The first joint of each robot arm hangs under a shoulder plate, and this ring joins its gear to its output bearing and forms the joint's visible outside; two per robot make 100 a year. Measured down from the plate's face, a 70 mm motor flange fills 0 to 5 mm, a 70 mm gear ring 5 to 12.5 mm, and the bearing's 70 mm outer ring 34 to 48 mm, with a flexing 50.7 mm gear cup turning between them and eight M3 screws on a 62 mm circle that clamp the whole stack to the plate. The joint gives 56 N m rated and 92 N m peak, the stretched arm bends it with about 56 N m and hangs on it with 14 kg, a trim slot 95 mm wide and 133 mm long from front to rear surrounds its top, which sits in the slot's round front end, and an 81 mm housing turns below it from 49 mm.

Gear and bearing must share one axis, so both seats are bored to 70.04 mm in a turned part. Aluminium 6061-T6 is stiff enough in these sections and light at the top of a tall robot.

Between the seats stands a web from 12.5 to 34 mm. It carries the clamping force from bearing to gear ring, and eight 3.4 mm holes let the screws through. Its bore is 53.2 mm, 1.25 mm clear of the flexing cup on each side.

The upper end stops 0.3 mm short of the shoulder plate. Otherwise the ring could seat on the plate, and the gear ring would be left unclamped.

Outside, it is 94 mm down to 36 mm, which leaves a gap of 0.5 mm at the front and sides of the trim's slot. Behind the ring, up to 38.5 mm of the slot stays open. Then it steps to 82 mm, to match the housing that turns below.

The part in CadQuery (millimetres):

```python
"""Arm base, drawn upside down: z = 0 is the shoulder plate's face, and z points down on the robot."""

import cadquery as cq

CLEAR = {3: 3.4}
BREAK = 0.4  # lead-in on turned edges
PLAY = 0.04
ring, pcd, n, spline_w, teeth_d, cup_end, bearing_end = 70, 62, 8, 7.5, 50.8, 34, 48
FLANGE_T = 5
BARREL_D = 82
ARM_BASE_D, ARM_BASE_H = 94, 36

spline_end = FLANGE_T + spline_w
bottom = 0.3
bore_r = (ring + PLAY) / 2
web_r = (teeth_d + 2.4) / 2
base_r = ARM_BASE_D / 2
barrel_r = BARREL_D / 2

# The (radius, z) outline, with its square outer edges broken
outline = [
    (bore_r, bottom + BREAK),
    (bore_r + BREAK, bottom),
    (base_r - BREAK, bottom),
    (base_r, bottom + BREAK),
    (base_r, ARM_BASE_H - BREAK),
    (base_r - BREAK, ARM_BASE_H),
    (barrel_r, ARM_BASE_H),
    (barrel_r, bearing_end - BREAK),
    (barrel_r - BREAK, bearing_end),
    (bore_r + BREAK, bearing_end),
    (bore_r, bearing_end - BREAK),
    (bore_r, cup_end),
    (web_r + BREAK, cup_end),
    (web_r, cup_end - BREAK),
    (web_r, spline_end + BREAK),
    (web_r + BREAK, spline_end),
    (bore_r, spline_end),
]

barrel = cq.Workplane("XZ").polyline(outline).close().revolve(360, (0, 0, 0), (0, 1, 0))

# Bolt holes through the web
barrel = (
    barrel.copyWorkplane(cq.Workplane("XY", origin=(0, 0, cup_end)))
    .polarArray(pcd / 2, 0, 360, n)
    .hole(CLEAR[3], cup_end - spline_end)
)

result = barrel
```
